This part is the 16 A supply inlet (IEC 60320 C20) of a rack power unit. It carries three brass blades and is held by a frame.

Datum: centre of the outer face, depths inward.

- Standard recess: 21 (x) x 29 mm, 21 mm deep.
- Blades: 6 (y) x 2 mm at (4, ±6.5) and, for earth, (-4, 0). They run 16 mm on behind the recess floor. Each has two edge notches, radius 1.2 mm, centred 3.5 mm off its axis and 1.5 mm below the floor's surface. Wires are soldered to the tails 11.8 mm below that surface.
- Frame: 2 mm thick, from 2 to 4 mm deep, window 24.5 x 32.5 mm with 3.5 mm corners. Above it, 28.8 mm is free in x and 37 mm in y.
- Housing ridges 32.5 mm apart in y, from 19.7 to 24.9 mm deep.

Cord pull 60 N; 0 to 40 °C; V-0; 20,000 a year.

Three things meet here: a standard recess, blades that must not pull out, and soldering close behind them. I mould the body in PA6 V0 over the blades. Nylon melts well above the softening point of PC, which suits the hot tails.

The floor is 3 mm thick, so plastic fills the blades' notches completely and keys them. The recess is 21.4 x 29.4 mm at its mouth, and 0.5° of draft brings it to 21.0 x 29.0 mm at the floor. Walls of 1.4 mm make the body 24.2 x 32.2 mm, which clears the window by 0.15 mm and passes between the ridges.

A 28 x 36 x 2 mm flange rests on the frame. Two ramped catches, 8 mm wide and 0.7 mm proud, snap behind it with 0.2 mm of play. They sit in the middle of the longer walls, where these give most. The gap between flange and catches needs a slide on each side of the mould.

The model, in CadQuery:

```python
"""Inlet."""

import cadquery as cq

FACE_T = 2
TONGUE_T = 2
DRAFT = 0.5
SNAP_PLAY = 0.2
BACK = -FACE_T - TONGUE_T
INLET_FACE, INLET_RECESS, INLET_DEPTH = (28, 36), (21.4, 29.4), 21
INLET_PINS, BLADE_W, BLADE_T = [(4, -6.5), (-4, 0), (4, 6.5)], 6, 2
INLET_WALL, INLET_FLOOR = 1.4, 3
CATCH_W = 8
CATCH = 0.7
NECK_X, NECK_R = 3.5, 1.2  # notches that key a blade in the floor


def grown(size, by):
    return size[0] + 2 * by, size[1] + 2 * by


def rounded(size, radius):
    return cq.Sketch().rect(*size).vertices().fillet(radius)


def extrude_drafted(sketch, level, amount, radius):
    """Extrudes the sketch down, its sides leaning in by the draft angle and its far edge rounded."""
    return (
        cq.Workplane("XY", origin=(0, 0, level))
        .placeSketch(sketch)
        .extrude(amount, taper=DRAFT)
        .faces("<Z")
        .edges()
        .fillet(radius)
    )


def blade_slot():
    """Opening for a blade in the floor, from the floor of the recess, with the neck left standing."""
    notches = (
        cq.Workplane("YZ")
        .pushPoints([(-NECK_X, -INLET_FLOOR / 2), (NECK_X, -INLET_FLOOR / 2)])
        .circle(NECK_R)
        .extrude(BLADE_T, both=True)
    )
    return (
        cq.Workplane("XY")
        .box(BLADE_T, BLADE_W, 2 * INLET_FLOOR)
        .translate((0, 0, -INLET_FLOOR / 2))
        .cut(notches)
    )


x, z = INLET_RECESS[0] / 2 + INLET_WALL, BACK - SNAP_PLAY

face = (
    cq.Workplane("XY")
    .placeSketch(rounded(INLET_FACE, 0.8))
    .extrude(-FACE_T)
    .faces(">Z")
    .edges()
    .chamfer(0.3)
)
body = extrude_drafted(
    rounded(grown(INLET_RECESS, INLET_WALL), 3.6), -FACE_T, FACE_T - INLET_DEPTH - INLET_FLOOR, 1.5
)

# catches behind the frame
catch = (
    cq.Workplane("XZ")
    .polyline([(x - 1, z), (x - 1, z - 5), (x + CATCH, z - 0.8), (x + CATCH, z)])
    .close()
    .extrude(CATCH_W / 2, both=True)
)
recess = extrude_drafted(rounded(INLET_RECESS, 2.2), 0, -INLET_DEPTH, 0.5)

inlet = face.union(body).union(catch).union(catch.mirror("YZ")).cut(recess)
for pin in INLET_PINS:
    inlet = inlet.cut(blade_slot().translate((*pin, -INLET_DEPTH)))

result = inlet
```
